- Four of these carry the hinged back of a treatment couch, two at each hinge; 320 a year.
- Datum: the hinge axis, a 12 mm pin.
- The couch's cross tube ends in a flat face 23 mm from the axis. The tube runs from 5 mm below the axis to 15 mm above it, and its corners are rounded to 4 mm.
- The back's tube, with its bushes and washers, fills 38 mm between the two lugs of a hinge. Their centre planes are 47 mm apart.
- The back pad's underside lies 15 mm above the axis and turns with the back, from -10 to +15 degrees. The pad begins 8 mm beyond the axis, on the side away from the tube.
- Load: up to 3.1 kN on one lug, pulling it straight away from the tube.
- All four eyes must line up after the frame is welded.

The load pulls the lug straight off the tube, so a short flat plate welded by its end is enough. It is 8 mm thick, which gives a gap of 39 mm between two lugs 47 mm apart. Across the eye, (26 - 12.1) x 8 = 111 mm² carry 3.1 kN at 28 MPa, and the pin bears on it at about 32 MPa. The weld is stressed most. Between the tube's rounded corners it has 12 mm of height, from 1 mm below the axis to 11 mm above, so its middle lies 5 mm above the pull. Two fillets of 3 mm throat bear 3100 / 72 = 43 MPa from the pull and 15 500 / 144 = 108 MPa from bending, 151 MPa in all, where S235 allows about 208 MPa.

The free end is a half circle of 13 mm radius about the pin. The pad's underside turns at 15 mm from the same axis, so it clears the lug by 2 mm at every angle. The corner of a square end would touch it with the back fully down.

S235 welds readily to the tube, and the outline is one laser cut. Welding pulls the lugs out of line, so the eyes are cut at 11 mm, not at the 12.1 mm drawn. Afterwards they are bored in line to 11.8 mm, as a reamer alone would follow the holes it finds, and are reamed through to 12.1 mm in one pass. The lug is then coated with the frame.

The model, in CadQuery:

```python
"""Hinge lug."""

import cadquery as cq

LUG_T = 8
PIN_D = 12
COUCH_TUBE_Y = 1430
HINGE_Y = 1478
HINGE_Z = 567

face = COUCH_TUBE_Y + 25
bottom, top = 554 - HINGE_Z, 580 - HINGE_Z

result = (
    cq.Workplane("YZ")
    .moveTo(face - HINGE_Y, bottom)
    .lineTo(0, bottom)
    .threePointArc((13, 0), (0, top))
    .lineTo(face - HINGE_Y, top)
    .close()
    .moveTo(0, 0)
    .circle((PIN_D + 0.1) / 2)
    .extrude(LUG_T / 2, both=True)
)
```
